- Holds the drive of a carriage that runs along a beam, behind the carriage's upright plate.
- Datum: middle of that plate's front face; x to the right, y back; z = 0 is the seat of the drive.
- Carriage plate: 330 wide, 20 thick, rising past the shelf.
- Drive: plate 120 square with M6 screws on a 98 square, axis at (-208, 126). Its pinion, 52 across, reaches down to a rack whose top is at z = -36.
- Rack force: 950 N steady and 2850 N peak along x, acting 82 behind the plate. The 20° teeth also push the pinion back, away from the rack, with 346 N steady and 1037 N peak.
- Two gussets, 12 thick, stand on the shelf at x = ±55 and tie it to the plate.
- Way-cover end plates fit at x = -300 and x = 165, back to y = 244. Left of the carriage plate, a thin skirt closes the front at y = -25.
- Drag-chain bracket: two M5 screws at (-254, 216) and (-210, 216).
- 30 a year.

The drive stands to the left of the carriage plate, so the shelf must reach out sideways as well as back. I cut it in one piece from 15 mm aluminium, 465 x 269 overall. At that thickness its edges take threads, and its underside still passes 21 above the rack.

Five M6 screws come through the carriage plate into the front edge, the outer two 296 apart. The peak rack force turns the shelf with 2850 N x 82 mm = 234 N m. The teeth's push adds 1037 N x 208 mm = 216 N m when the drive pulls one way, and draws the shelf off the plate. The outer pair could hold both alone: the left screw then takes 450 N m / 0.296 m + 1037 N / 2, about 2040 N, and a tightened M6 of class 8.8 clamps with some 9000 N. Two counterbored M5 screws from below hold the gussets.

A 60 mm hole lets the 52 mm pinion through with the drive assembled. Round it are four M6 threads for the drive's plate.

At the left a tongue runs forward past the carriage plate, 8 mm clear of its edge, and takes the skirt. The way-cover plates screw into the two ends. The blank is laser-cut, then drilled, tapped and counterbored.

The part in CadQuery (millimetres):

```python
"""Motor shelf."""

import math
import cadquery as cq

GUIDE_TOTAL = 30
MODULE = 2
PINION_TEETH = 24
PINION_R = MODULE * PINION_TEETH / 2
RACK = 24
MESH = RACK - MODULE + PINION_R  # rack's back to the pinion's axis
SHEET = 2
MOTOR_PLATE_HOLES = 98
BEAM_FRONT = 470
X_RACK_Y = 30
BELLOWS_FRONT = 393
BELLOWS_BACK = 664
CARRIAGE_PLATE = (330, 20, 500)
CARRIAGE_Y = BEAM_FRONT - GUIDE_TOTAL - CARRIAGE_PLATE[1]
X_DRIVE_X = -208
X_DRIVE_Y = BEAM_FRONT + X_RACK_Y + MESH - CARRIAGE_Y
SHELF_T, SHELF_LEFT, SHELF_BACK = 15, -300, BELLOWS_BACK - CARRIAGE_Y
SKIRT_Y = BELLOWS_FRONT - CARRIAGE_Y
BELLOWS_PLATE_T = 4
GUSSET_X = 55
X_CHAIN_BRACKET_X = -262 + 30
THREAD_PITCH = {4: 0.7, 5: 0.8, 6: 1}
CLEARANCE = {5: 5.5}
COUNTERBORE = {5: 9.5}


def tap(part, d, length, plane, origin, points):
    """Threads that end two pitches past the screws' tips, in holes three pitches deeper."""
    pitch = THREAD_PITCH[d]
    thread = length + math.ceil(2 * pitch)
    heads = cq.Workplane(plane, origin=origin).pushPoints(points)
    threads = heads.circle(d / 2).extrude(-thread)
    cores = heads.circle(round(d - pitch, 1) / 2).extrude(-thread - math.ceil(3 * pitch))
    return part.cut(threads).cut(cores)


def make_motor_shelf():
    half, back, front = CARRIAGE_PLATE[0] / 2, CARRIAGE_PLATE[1], SKIRT_Y + SHEET
    outline = [(SHELF_LEFT, front), (-half - 8, front), (-half - 8, back), (half, back), (half, SHELF_BACK), (SHELF_LEFT, SHELF_BACK)]
    shelf = (
        cq.Workplane("XY", origin=(0, 0, -SHELF_T))
        .polyline(outline)
        .close()
        .extrude(SHELF_T)
        .edges("|Z")
        .fillet(6.5)
    )

    # the pinion goes through
    shelf = shelf.faces(">Z").workplane(origin=(X_DRIVE_X, X_DRIVE_Y, 0)).hole(60)

    # gusset foot screws, from below
    shelf = (
        shelf.faces("<Z")
        .workplane(origin=(0, back + 70, -SHELF_T))
        .pushPoints([(-GUSSET_X, 0), (GUSSET_X, 0)])
        .cboreHole(CLEARANCE[5], COUNTERBORE[5], 6)
    )

    # motor plate screws
    shelf = (
        shelf.faces(">Z")
        .workplane(origin=(X_DRIVE_X, X_DRIVE_Y, 0))
        .rarray(MOTOR_PLATE_HOLES, MOTOR_PLATE_HOLES, 2, 2)
        .hole(6)
    )

    # chain bracket screws
    shelf = (
        shelf.faces(">Z")
        .workplane(origin=(X_CHAIN_BRACKET_X, SHELF_BACK - 28, 0))
        .pushPoints([(-22, 0), (22, 0)])
        .hole(5)
    )

    # carriage plate, skirt and bellows plates, into the shelf's edges
    middle = -SHELF_T / 2
    shelf = tap(shelf, 6, 25, "XZ", (0, 7, middle), [(x, 0) for x in (-148, -80, 0, 80, 148)])
    shelf = tap(shelf, 4, 10, "XZ", (0, SKIRT_Y, middle), [(x, 0) for x in (-280, -225)])
    shelf = tap(shelf, 4, 12, "ZY", (SHELF_LEFT - BELLOWS_PLATE_T, 0, middle), [(0, y) for y in (50, 200)])
    shelf = tap(shelf, 4, 12, "YZ", (half + BELLOWS_PLATE_T, 0, middle), [(y, 0) for y in (50, 200)])
    return shelf


result = make_motor_shelf()
```
